- Holds the spindle on which a robot's forearm rolls, and closes the gear case behind it.
- Datum: roll axis, X 0 at the gear case joint, forward positive; Y sideways, Z up.
- Spindle bearings: two angular-contact, 60x85x13, at X 1–14 and 37–50. Their outer rings must be held 23 mm apart.
- Seal 70x90x8 at X 54–62; the forearm turns from X 64.
- Layshaft at Y 67.5: bearing 10x22x6 at X 0–6. The shaft is pressed into it with the gears in place, so its inner ring needs backing from the front.
- Gear case (Y, Z): outline of circles of radius 77 at (0, 0), 65 at (67.5, 0) and 40 at (121.5, 0), joined by tangents; M6 threads at radius 70.5, at 90, 150, 210 and 270°, at (80, ±57) and (151.5, 0); 6 mm pin holes at (−70.5, 0) and (111, 42).
- Cable clip, M6, underneath at X 28, Y −12, Z −58.
- 70 N·m tilting from weight, three times that in shocks; 90 N·m roll; grease inside. 1,000 yearly.

The tilting moment sets the main shape. Over the 36 mm between the bearings, 210 N·m in a shock puts about 5.8 kN on each, so they sit in a thick barrel, an octagon with rounded corners, 114 mm across at its foot.

Between the bearings a 79 mm bore leaves a shoulder exactly 23 mm long. The outer rings bear on its two sides, so drawing the inner rings together preloads the pair.

Cold, the seats grip these outer rings by only 0.01 mm, and aluminium outgrows steel by that much in 12 °C. Warmed by 30 °C, the rings have about 0.015 mm of play, and shocks can make them creep and wear their seats. They must therefore go in with bearing retaining compound, kept clear of the balls.

The layshaft's bearing seat has an M16 threaded hole behind it. An anvil goes in there to back the inner ring during pressing, and a plug closes the hole afterwards.

A 12 mm flange follows the gear case's outline and takes seven screws. One round dowel and one diamond pin locate it, so the distance between the holes need not be exact.

The barrel and the odd-shaped flange suit a sand casting in A356, poured round one core, treated to T6 and milled from three sides.

The part in build123d (millimetres):

```python
"""Spindle housing. The gear case joint, X 0 in the brief, lies at X 102 here; Y and Z are the same."""

import math
from collections import namedtuple
from functools import cache
from build123d import *

STOCK = 3  # machining stock on castings
DRAFT = 2
LEAD = 0.5  # lead-in chamfer of seats and shaft ends
NIP = 0.01  # an M7 bearing seat, tight when cold; warming by 12 °C grows the aluminium about 0.01 away from an 85 mm ring
BACKLASH, FINE_BACKLASH = 0.06, 0.03
PITCH = {2.5: 0.45, 3: 0.5, 4: 0.7, 5: 0.8, 6: 1, 8: 1.25, 10: 1.5, 12: 1, 16: 2}
CLEAR = {2.5: 2.7, 3: 3.4, 4: 4.5, 5: 5.5, 6: 6.6, 8: 9, 10: 11, 16: 18}
Ring = namedtuple("Ring", "bore outside width")
B6900 = Ring(10, 22, 6)
B7912 = Ring(60, 85, 13)
SPINDLE_SEAL = Ring(70, 90, 8)
Gear = namedtuple("Gear", "module teeth shift width backlash", defaults=(BACKLASH,))
J4_PINION, J4_WHEEL = Gear(1, 12, 0.4, 10), Gear(1, 96, -0.4, 10)
J4_SHAFT, J4_GEAR = Gear(1.25, 12, 0.4, 17, FINE_BACKLASH), Gear(1.25, 96, -0.4, 14, FINE_BACKLASH)
Diamond = namedtuple("Diamond", "head height land taper shank sunk")
SMALL_DIAMOND = Diamond(6, 7, 1, 4, 4, 6)
NOTCH_W = 3  # a notch on each side of every joint: at zero a gauge blade enters both
WAYS = {"+X": (1, 0, 0), "-X": (-1, 0, 0), "+Y": (0, 1, 0), "-Y": (0, -1, 0), "+Z": (0, 0, 1), "-Z": (0, 0, -1)}


def plane(way, point=(0, 0, 0)):
    """The plane through a point that looks along a way."""
    return Plane(origin=point, x_dir=(0, 1, 0) if "X" in way else (1, 0, 0), z_dir=WAYS[way])


def at(way, point=(0, 0, 0), turn=0):
    return plane(way, point).location * Rot(0, 0, turn)


def polar(radius, angle):
    return radius * math.cos(math.radians(angle)), radius * math.sin(math.radians(angle))


def spots(way, centre, points):
    return [tuple(plane(way, centre).from_local_coords(p)) for p in points]


def centres(a, b):
    return a.module * (a.teeth + b.teeth) / 2


Cut = namedtuple("Cut", "kind way spots d depth above through size", defaults=(0, False, None))


def facing(way, centre, width, height, above=STOCK + 1, corner=10):
    return Cut("face", way, [centre], 2 * corner, 0, above, size=(width, height))


def slot(way, centre, length, width, depth, upright=False):
    return Cut("slot", way, [centre], width, depth, size=(width, length) if upright else (length, width))


def seat(way, where, d, depth, above=0):
    return Cut("seat", way, where, d, depth, above)


def bearing_seat(way, where, ring, deeper=0, above=0):
    return seat(way, where, ring.outside - NIP, ring.width + deeper, above)


def recess(way, where, d, depth, above=0):
    return Cut("recess", way, where, d, depth, above)


def drilled(way, where, d, depth, above=0, through=True):
    return Cut("drill", way, where, d, depth, above, through)


def tapped(way, where, size, depth, through=False):
    return Cut("tap", way, where, size, depth, 0, through)


def reamed(way, where, d, depth, through=False):
    return Cut("ream", way, where, d, depth, 0, through)


def shank_hole(way, where, pin):
    return reamed(way, where, pin.shank, pin.sunk + 0.5)


def zero_notch(way, centre, length, depth=2, upright=False):
    return slot(way, centre, length, NOTCH_W, depth, upright)


def pilot_hole(cut):
    """Diameter and full depth of the hole that is drilled for a feature."""
    if cut.kind == "tap":
        return round((cut.d - PITCH[cut.d]) * 20) / 20, cut.depth + 3 * PITCH[cut.d] * (not cut.through)
    if cut.kind == "ream":
        return round(cut.d - 0.2, 1), cut.depth + 1.5 * (not cut.through)
    return cut.d, cut.depth


def turned(profile):
    """The solid of an outline of (radius, z) about Z."""
    with BuildPart() as part:
        with BuildSketch(Plane.XZ):
            Polygon(*[p for p, q in zip(profile, profile[1:] + profile[:1]) if p != q], align=None)
        revolve(axis=Axis.Z)
    return part.part


def room_of(cut):
    """What a feature takes away, about its own origin."""
    r = cut.d / 2
    if cut.size:
        with BuildPart() as part:
            with BuildSketch(Plane.XY.offset(-cut.depth)):
                if cut.kind == "slot":
                    SlotOverall(max(cut.size), cut.d, rotation=90 * (cut.size[1] > cut.size[0]))
                else:
                    RectangleRounded(*cut.size, r)
            extrude(amount=cut.depth + cut.above)
        return part.part
    wall = [(r, cut.above), (r, -cut.depth)]
    if cut.kind in ("seat", "ream"):
        wall = [(r + LEAD, cut.above), (r + LEAD, 0), (r, -LEAD), (r, -cut.depth)]
    floor = [(0, -cut.depth)]
    if cut.kind in ("drill", "tap", "ream") and not cut.through:
        d, depth = pilot_hole(cut)
        floor = [(d / 2, -cut.depth), (d / 2, -depth), (0, -depth - d / 2 * math.tan(math.radians(20)))]
    return turned([(0, cut.above), *wall, *floor])


def places(cut, lift=0):
    return [at(cut.way, spot) * Pos(0, 0, lift) for spot in cut.spots]


def machine(cuts):
    """Takes a table of features out of the part that is being built."""
    for cut in cuts.values():
        room = room_of(cut)
        add([place * room for place in places(cut)], mode=Mode.SUBTRACT)


def boss(way, point, diameter, height, edge=0):
    """A drafted round boss whose face lies at the point."""
    with BuildPart() as part:
        Cone(diameter / 2 + height * math.tan(math.radians(DRAFT)), diameter / 2, height, align=(Align.CENTER, Align.CENTER, Align.MAX))
        if edge:
            fillet(part.edges().sort_by(Axis.Z)[-1], edge)
    return at(way, point) * part.part


def pad(way, point, width, height, corner, depth, edge=0, taper=DRAFT):
    """A drafted pad with round corners whose face lies at the point."""
    grow = depth * math.tan(math.radians(taper))
    with BuildPart() as part:
        with BuildSketch(Plane.XY.offset(-depth)):
            RectangleRounded(width + 2 * grow, height + 2 * grow, corner + grow)
        extrude(amount=depth, taper=taper)
        if edge:
            fillet(part.edges().group_by(Axis.Z)[-1], edge)
    return at(way, point) * part.part


CASE_FACE = 102
J4_SHAFT_Y = centres(J4_SHAFT, J4_GEAR)
J4_MOTOR_Y = J4_SHAFT_Y + centres(J4_PINION, J4_WHEEL)
CASE_LOBES = [(0, 77), (J4_SHAFT_Y, 65), (J4_MOTOR_Y, 40)]
CASE_HOLES = [*(polar(70.5, a) for a in (90, 150, 210, 270)), (80, 57), (80, -57), (J4_MOTOR_Y + 30, 0)]
CASE_DOWELS = [polar(70.5, 180), (111, 42)]  # a diamond pin, and a round dowel beside the layshaft
CASE_FLANGE, NOSE_END = 12, 164


def lobed(lobes):
    """The outline round a row of circles (place, radius), with straight tangents between them."""
    with BuildSketch() as sketch:
        for place, radius in lobes:
            with Locations((place, 0)):
                Circle(radius)
        for (a, ra), (b, rb) in zip(lobes, lobes[1:]):
            x, y = polar(1, math.degrees(math.acos((ra - rb) / (b - a))))
            Polygon((a + ra * x, -ra * y), (b + rb * x, -rb * y), (b + rb * x, rb * y), (a + ra * x, ra * y), align=None)
    return sketch.sketch


SEAL_LEAD = 4  # the cone that takes the lip onto the spindle, as in ISO 6194-1
NOSE_CLIP_HOLE = (130, -12, -58)
NOSE_TOP = 64
SHAFT_BOSS = 17
ANVIL_PLUG = 16
ANVIL_PLUG_AT = (CASE_FACE + B6900.width + 1, J4_SHAFT_Y, 0)
J4_GREASE = [(105, -15), (94, 28)]  # inlet and outlet
NOSE_CUTS = {
    "joint face": facing("-X", (CASE_FACE, 44, 0), 254, 170),
    "rear bearing seat": bearing_seat("-X", [(CASE_FACE, 0, 0)], B7912, 1),
    "shaft bearing seat": bearing_seat("-X", [(CASE_FACE, J4_SHAFT_Y, 0)], B6900),
    "shaft bearing relief": recess("-X", [(CASE_FACE, J4_SHAFT_Y, 0)], 17, B6900.width + 1),
    "anvil thread": tapped("-X", [ANVIL_PLUG_AT], ANVIL_PLUG, CASE_FACE + SHAFT_BOSS - ANVIL_PLUG_AT[0] + 1, through=True),
    "screw holes": drilled("-X", spots("+X", (CASE_FACE, 0, 0), CASE_HOLES), CLEAR[6], CASE_FLANGE),
    "pin hole": shank_hole("-X", spots("+X", (CASE_FACE, 0, 0), CASE_DOWELS[:1]), SMALL_DIAMOND),
    "dowel hole": reamed("-X", spots("+X", (CASE_FACE, 0, 0), CASE_DOWELS[1:]), 6, 7),
    "front face": facing("+X", (NOSE_END, 0, 0), 130, 140),
    "shoulder bore": recess("+X", [(NOSE_END, 0, 0)], 79, NOSE_END - CASE_FACE - B7912.width),
    "seal seat": seat("+X", [(NOSE_END, 0, 0)], SPINDLE_SEAL.outside, SPINDLE_SEAL.width),
    "front bearing seat": bearing_seat("+X", [(NOSE_END - SPINDLE_SEAL.width, 0, 0)], B7912, SEAL_LEAD),
    "zero notch": zero_notch("+X", (NOSE_END, 54, 0), 12),
    "spot faces": recess("+X", spots("+X", (CASE_FACE + CASE_FLANGE - 2, 0, 0), CASE_HOLES), 14, 0, 36),
    "grease spot faces": recess("+X", spots("+X", (CASE_FACE + CASE_FLANGE - 2, 0, 0), J4_GREASE), 16, 0, 4),
    "grease threads": tapped("-X", spots("+X", (CASE_FACE, 0, 0), J4_GREASE), 10, CASE_FLANGE, through=True),
    "clip face": facing("-Z", (143, 0, NOSE_CLIP_HOLE[2]), 50, 70, above=6),
    "clip thread": tapped("-Z", [NOSE_CLIP_HOLE], 6, 11),
}


@cache
def spindle_housing_blank():
    length = NOSE_END + STOCK - CASE_FACE
    with BuildPart() as part:
        with BuildSketch(plane("+X", (CASE_FACE - STOCK, 0, 0))):
            add(lobed(CASE_LOBES))
        extrude(amount=CASE_FLANGE + STOCK, taper=DRAFT)
        fillet(part.edges().group_by(Axis.X)[-1], 3)
        with BuildPart() as barrel:
            with BuildSketch(plane("+X", (CASE_FACE, 0, 0))) as eight:
                RegularPolygon(57, 8, major_radius=False, rotation=22.5)
                fillet(eight.vertices(), 24)
            extrude(amount=length, taper=DRAFT)
            fillet(barrel.edges().group_by(Axis.X)[-1], 6)
        fillet(part.edges(Select.NEW), 3)
        add(pad("+X", (NOSE_END - 18, 0, NOSE_TOP - 12), 64, 24, 8, NOSE_END - 18 - CASE_FACE, edge=5))
        fillet(part.edges(Select.NEW), 2)
        add(pad("+X", (NOSE_END - 6, 0, NOSE_CLIP_HOLE[2] + 7), 44, 18, 4, NOSE_END - 6 - CASE_FACE))
        add(boss("+X", (CASE_FACE + SHAFT_BOSS, J4_SHAFT_Y + 2, 0), 36, 12, edge=3))
        fillet(part.edges(Select.NEW), 2)
        add(at("+X", (CASE_FACE - STOCK, 0, 0)) * turned([(0, 0), (37.5, 0), (35, length + STOCK), (0, length + STOCK)]), mode=Mode.SUBTRACT)
    return part.part


with BuildPart() as part:
    add(spindle_housing_blank())
    machine(NOSE_CUTS)

result = part.part
```
